Each end of a driverless cart has a rubber safety edge that stops it on contact. We need the stiff backing that holds this edge to the body: two a cart, 120 a year.

The edge is 530 mm long, with a channel at its back, 25 mm high and 15 deep, to be filled and glued. The channel's lips stop 20 mm short of each end; there the rubber only covers the front of the backing. The backing stands against a 1.5 mm steel panel that is flat for 235 mm each side of the middle, then curves away. M5 screws, 10 mm long, come through the panel from inside at 60 and 180 mm each side of the middle. The edge's cable passes straight through at 120 mm on one side, and needs an 8 mm hole for its grommet.

Worst case is a full-speed bump on one end: 230 kg at 0.67 m/s, which averages about 3,000 N if it stops in 18 mm; a hard obstacle gives a higher peak. Nothing may show or stick out in front.

The rubber's channel asks for a solid 25 x 15 mm section, 530 mm long, which is a stock size of flat bar. I take 6061-T6: it needs no paint under the glue, and drills easily.

The last 20 mm at each end lie bare behind the rubber, where a passing ankle can brush them, and plain sawn bar would meet it with sharp edges. So the edges of the ends and of the back have a 1 mm radius. Along the back it runs the whole length, in one pass of the cutter, and takes only 1 mm of the 15 mm that the channel's lips are glued to. The front edges lie against the rubber and stay square.

The ends stand 30 mm past the flat of the panel. A bump there gives 3,000 x 30 = 90 N m. Against a section modulus of 25 x 15² / 6 = 937 mm³ that is 96 MPa, about a third of what the alloy stands, which leaves room for the peak.

The screws come from behind, so the four M5 threads are blind. A 10 mm screw enters 8.5 mm past the panel, and the thread is 9.5 mm deep. With the drill's run-out and point, the hole ends 1.8 mm short of the front face, which stays closed. The 8 mm cable hole at 120 mm goes right through, midway between two screws.

The part in build123d (millimetres):

```python
"""Bumper bar, lying front down: the face against the panel is z = 0 and the front z = -15.
x runs along the bar from its middle, and y is its height on the cart."""

import math
from build123d import *

BUMPER_L = 530
EDGE_R = 1  # where an ankle can brush the bare ends
BAR_H, BAR_T, BAR_TAP, BUMPER_SCREW_Y, BUMPER_LEAD_Y, LEAD_HOLE = 25, 15, 9.5, (-180, -60, 60, 180), 120, 8
PITCH = {3: 0.5, 4: 0.7, 5: 0.8, 6: 1, 10: 1.5}
ON_FLOOR = (Align.CENTER, Align.CENTER, Align.MIN)
CUT = Mode.SUBTRACT


def block(x0, x1, y0, y1, z0, z1, mode=Mode.ADD):
    with Locations(((x0 + x1) / 2, (y0 + y1) / 2, (z0 + z1) / 2)):
        Box(abs(x1 - x0), abs(y1 - y0), abs(z1 - z0), mode=mode)


def barrel(d, start, end, at=((0, 0),), on=Plane.XY, mode=Mode.ADD):
    """Round bosses along the normal of a plane."""
    with Locations(*[on.location * Pos(u, v, min(start, end)) for u, v in at]):
        Cylinder(d / 2, abs(end - start), align=ON_FLOOR, mode=mode)


def bore(d, start, end, at=((0, 0),), on=Plane.XY):
    barrel(d, start, end, at, on, CUT)


def drilled(d, depth, at=((0, 0),), on=Plane.XY):
    """Blind holes down from a plane, ending in the drill's point."""
    bore(d, -depth, 0, at, on)
    with Locations(*[on.location * Pos(u, v, -depth) * Rot(180, 0, 0) for u, v in at]):
        Cone(d / 2, 0, d / 2 / math.tan(math.radians(59)), align=ON_FLOOR, mode=CUT)


def tapped(d, depth, at=((0, 0),), on=Plane.XY):
    """Blind tapped holes, drilled three pitches deeper than the thread."""
    bore(d, -depth, 0, at, on)
    drilled(d - PITCH[d], depth + 3 * PITCH[d], at, on)


with BuildPart() as p:
    block(-BUMPER_L / 2, BUMPER_L / 2, -BAR_H / 2, BAR_H / 2, -BAR_T, 0)
    # All edges but the four of the front, which lie against the rubber
    fillet([e for e in p.edges() if e.center().Z > EDGE_R - BAR_T], EDGE_R)
    tapped(5, BAR_TAP, [(y, 0) for y in BUMPER_SCREW_Y])
    bore(LEAD_HOLE, -BAR_T, 0, [(BUMPER_LEAD_Y, 0)])

result = p.part
```
